- Keeps a turning cloth roll from wandering endways in its cradle. The operator moves it, without tools, to suit the roll's width.
- It sits on an 80 mm square steel beam. Datum: the beam's centre, with the roll on the −y side.
- Belts 100 mm wide run along both faces of the beam at y = ±47, with 160 mm gaps between them. The guide stands in a gap.
- On the beam's back face (+y) a steel strip, 24 mm tall, stands up and reaches to 4 mm from the centre line in x. The side x > 4 is free.
- Roll: up to 500 mm diameter, its axis at x = 12, y = −297 when full. As cloth is used it sinks toward −x and nearer the beam: at 100 mm diameter its axis is at x = −244, y = −97. At the cradle's foot are two 90 mm rollers, which also cross the belt gaps, at x = −270, y = 0 and x = −344, y = −95.
- Endways push: 50 N, when the cradle starts to shift a 200 kg roll.
- The cloth's edge rubs on it all day.
- 80 a year.

Cloth rubs on this part, so I use acetal: it slides well, doesn't rust and won't mark fabric. A 15 mm plate stands easily in a belt gap.

It reaches 260 mm toward the roll, to 37 mm short of a full one's axis, and is 260 mm wide there, with corners rounded to 70 mm so that cloth doesn't catch. The turning cloth also sweeps across the edges of both faces and would snag on sharp ones, so they are rounded to 3 mm. Beside the beam a neck 38 mm wide remains. There 50 N × 0.26 m gives about 9 MPa.

A plate without a toe would miss a small roll: below 176 mm diameter the roll would lie wholly beyond the −x edge and could wander. So a toe runs along the belts, out to x = −260, where it ends between y = −55 and y = −110. That still catches a 60 mm core, by 20 mm, and clears the rollers by 14 mm. A roll that small pushes with only about 6 N.

A slot, 80.6 mm across and open at one side, hooks over the beam. The hook covers the back face only from x = 5 mm outward, which clears the steel strip by 1 mm. An M6 thread through the hook takes a hand knob that presses on the beam, so the guide can be loosened, moved to another gap and clamped again.

The profile is milled with an 8 mm cutter, which suits the slot's 4 mm corners; a laser would melt acetal this thick and give off formaldehyde. A 3 mm rounding cutter then follows the outline on each face, and the thread is tapped last.

The part in build123d (millimetres):

```python
"""Roll guide."""

import math
from build123d import *

DOWN = (0, 0, -1)
NEARWARD = (0, -1, 0)
STANDING = (Align.CENTER, Align.CENTER, Align.MIN)
BEAM = 80
ROLL_GUIDE_T = 15
ROLL_KNOB_AT = 20


def outline(corners, inset=0):
    """A sketch through corners (x, y, radius), anticlockwise, drawn in by inset."""
    arcs = []
    for k, (x, y, radius) in enumerate(corners):
        here = Vector(x, y)
        come, go = (here - Vector(corners[k - 1][:2])).normalized(), (Vector(corners[(k + 1) % len(corners)][:2]) - here).normalized()
        hand, inward = math.copysign(1, come.cross(go).Z), (go - come).normalized()
        centre = here + inward * radius / math.sqrt((1 + come.dot(go)) / 2)
        r = radius - hand * inset
        arcs.append((centre + Vector(come.Y, -come.X) * hand * r, centre - inward * r, centre + Vector(go.Y, -go.X) * hand * r))
    with BuildSketch() as sketch:
        with BuildLine():
            for k, arc in enumerate(arcs):
                Line(arcs[k - 1][2], arc[0])
                if corners[k][2]:
                    ThreePointArc(*arc)
        make_face()
    return sketch.sketch


def holes(places, d, depth, way=DOWN):
    with Locations(*[Plane(p, z_dir=way) for p in places]):
        Cylinder(d / 2, depth, align=STANDING, mode=Mode.SUBTRACT)


with BuildPart() as guide:
    with BuildSketch():
        # The toe at x = -260 holds small rolls, down to the core
        add(outline([(-65, 65, 15), (-90, -55, 10), (-260, -55, 15), (-260, -110, 30), (-130, -260, 70), (130, -260, 70), (65, 65, 15)]))
        with Locations((-BEAM / 2, 0.3)):
            RectangleRounded(2 * BEAM, BEAM + 0.6, 4, mode=Mode.SUBTRACT)
        with Locations((5, 0)):
            Rectangle(2 * BEAM, BEAM, align=(Align.MAX, Align.MIN), mode=Mode.SUBTRACT)
    extrude(amount=ROLL_GUIDE_T)
    fillet(guide.edges().filter_by(Axis.X).group_by(Axis.Y)[0], 3)  # for the cloth; it runs on round the whole outline, but not into the slot
    holes([(ROLL_KNOB_AT, 65, ROLL_GUIDE_T / 2)], 6, 30, NEARWARD)

result = guide.part
```
